This plate closes the top of a spraying drone's hub and ties six arms together. Datum: hub centre, arm 1 at 0°, arms every 60°.

- Each arm's clamp takes five M4 bolts: 77 and 107 mm out, 19.5 mm either side of the arm's line, and one on the line at 92 mm.
- Four M3 posts stand at radius 66 mm, at 30, 150, 210 and 330°.
- Below lies a round circuit board, 108 mm across, which must lift out with the plate in place. Its six arm plugs reach radius 61 mm and are 16 mm wide. They are pulled by hand.
- Aerial leads come up at radius 97 mm, at 210 and 330°.
- Two receivers, up to 30 x 34 mm, sit on top, 76 mm out at 90 and 270°.
- The shell around it is twelve-sided, 123.9 mm from centre to inner flat, with a flat facing each arm.

Each arm pushes inward with up to 1.7 kN. We build 150 a year.

The plate works as a ring in compression, with large openings for service. I laser-cut it from 2.5 mm 7075-T6 and anodise it, because every feature is a through-cut.

The outline is a twelve-sided figure, 123 mm to the flats, which leaves 0.9 mm to the shell. A 118 mm hatch passes the 108 mm board with 5 mm all round. Six notches of 22 mm diameter on the hatch's edge reach radius 70 mm and bare each plug's end.

Four 30 mm windows at radius 98 mm lie between the arms. Two of them pass the aerial leads. The plate stays whole at 90 and 270°, where the receivers sit.

The narrowest ring section is at a window and a post hole: 64 - 30 - 3.4 = 30.6 mm wide. Six pushes of 1.7 kN at 60° give the same 1.7 kN round the ring, so about 22 MPa there before bending.

The model, in FreeCAD:

```python
"""Upper plate."""

import math
import FreeCAD as App
import Part
from FreeCAD import Vector

ARM_COUNT = 6
CLEAR = {3: 3.4, 4: 4.5, 5: 5.5}  # clearance holes
HUB_SIDES = 12
PLATE_T = 2.5
UPPER_APOTHEM = 123
PLATE_ROUND = 4
HATCH_D, HATCH_NOTCH_D, WINDOW_D, WINDOW_R = 118, 22, 30, 98  # a notch bares each arm's plug, and the unplugged board lifts out through the hatch
CLAMP_R = 92
CLAMP_BOLTS = [(-15, -19.5), (-15, 19.5), (15, -19.5), (15, 19.5), (0, 0)]  # the fifth goes through the tube
POST_R = 66
POST_ANGLES = (30, 150, 210, 330)


def polar(r, angle):
    return Vector(r * math.cos(math.radians(angle)), r * math.sin(math.radians(angle)), 0)


def hub_outline(apothem):
    corner_r = apothem / math.cos(math.pi / HUB_SIDES)
    points = [polar(corner_r, (k + 0.5) * 360 / HUB_SIDES) for k in range(HUB_SIDES)]
    return Part.Face(Part.makePolygon(points + points[:1]))


ARM_ANGLES = [k * 360 / ARM_COUNT for k in range(ARM_COUNT)]
ROOT_BOLTS = [App.Rotation(Vector(0, 0, 1), a).multVec(Vector(CLAMP_R + x, y, 0)) for a in ARM_ANGLES for x, y in CLAMP_BOLTS]
POSTS = [polar(POST_R, a) for a in POST_ANGLES]

plate = hub_outline(UPPER_APOTHEM).extrude(Vector(0, 0, PLATE_T))
plate = plate.makeFillet(PLATE_ROUND, [e for e in plate.Edges if e.BoundBox.ZLength > PLATE_T / 2])

holes = []
for d, places in (
    (CLEAR[4], ROOT_BOLTS),
    (CLEAR[3], POSTS),
    (HATCH_D, [Vector(0, 0, 0)]),
    (WINDOW_D, [polar(WINDOW_R, a) for a in POST_ANGLES]),
    (HATCH_NOTCH_D, [polar(HATCH_D / 2, a) for a in ARM_ANGLES]),
):
    for p in places:
        holes.append(Part.makeCylinder(d / 2, PLATE_T + 2, p - Vector(0, 0, 1)))

result = plate.cut(holes).removeSplitter()
Part.show(result)
```
